A toy's remote control has a thin antenna wire that comes out at the top. It needs a short stub that covers the wire and looks like an antenna.

Datum: the wire's axis, with y along it (mm).
- The remote's two half shells close round the stub. Together they form a wall from y 86.6 to 88 with a round hole of 4.6. Behind the wall is a room 6.6 high that reaches back beyond y 80.
- The wire is 0.8 across and ends at y 94. It comes from inside and must stay covered.
- The stub must not block radio at 2.4 GHz.
- A child may pull it with 90 N. It must not come out, and it must have no sharp end.
- 200,000 a year.

The shells close round it, so the stub can lock itself in and needs no screw or glue. Plastic lets the radio signal through; ABS is enough, injection moulded. The mould parts along the axis, and a side core forms the bore.

A 4.4 mm neck lies in the 4.6 mm hole. Inside the wall a collar of 6 mm holds it, and outside the head is 6.5 mm across. Neck and wall differ by about 0.2 mm in length, so the shells close without force. At 90 N the neck, with the bore through it, has about 10.7 mm² and sees 8 MPa.

The bore is 2.4 mm wide at its mouth and narrows slightly for the core. It ends blind at y 94.5, just beyond the wire, with 1.5 mm of plastic over it. The outer end is rounded by 2.8 mm. Two shallow grooves round the head give it the look of an antenna.

The part in build123d (millimetres):

```python
"""Antenna sleeve."""

import math
from build123d import *

WALL = 1.5
DRAFT = 1.0
ANTENNA_D, ANTENNA_Y = 6.5, (88.0, 96.0)


def spot(axis, corner, at):
    u, v = corner[:2]
    return Vector({"x": (at, u, v), "y": (u, at, v), "z": (u, v, at)}[axis])


def rod(axis, centre, d, start, end, draft=0.0):
    """A round of diameter d at start; with draft it narrows toward end."""
    base, long = Plane(spot(axis, centre, start), z_dir=spot(axis, (0, 0), end - start)), abs(end - start)
    return Solid.make_cone(d / 2, d / 2 - long * math.tan(math.radians(draft)), long, base) if draft else Solid.make_cylinder(d / 2, long, base)


def revolved(axis, centre, profile):
    """A profile of corners (radius, place along the axis), turned about the axis through centre."""
    face = Face(Wire.make_polygon([spot(axis, (centre[0] + r, centre[1]), at) for r, at in profile]))
    return Solid.revolve(face, 360, Axis(spot(axis, centre, 0), spot(axis, (0, 0), 1)))


def paired(solids, pair):
    return [*solids, *(s.mirror(Plane.YZ) for s in solids)] if pair else list(solids)


def join(*solids, pair=False):
    """Adds to the part that is being built; pair: on both sides."""
    add(paired(solids, pair))


def remove(*solids, pair=False):
    add(paired(solids, pair), mode=Mode.SUBTRACT)


def finished(part):
    (solid,) = part.part.solids()
    return solid


(y0, y1), r = ANTENNA_Y, ANTENNA_D / 2
grooves = [p for y in (y0 + 1.6, y0 + 3.6) for p in ((r, y - 0.35), (r - 0.35, y), (r, y + 0.35))]
with BuildPart() as part:
    join(revolved("y", (0, 0), [(0, y0 - 2.7), (3, y0 - 2.6), (3, y0 - 1.6), (2.2, y0 - 1.55), (2.2, y0 + 0.05), (r, y0 + 0.12), *grooves, (r, y1), (0, y1)]))
    fillet(part.edges().sort_by(Axis.Y)[-1], 2.8)
    remove(rod("y", (0, 0), 2.4, y0 - 2.7, y1 - WALL, DRAFT))

result = finished(part)
```
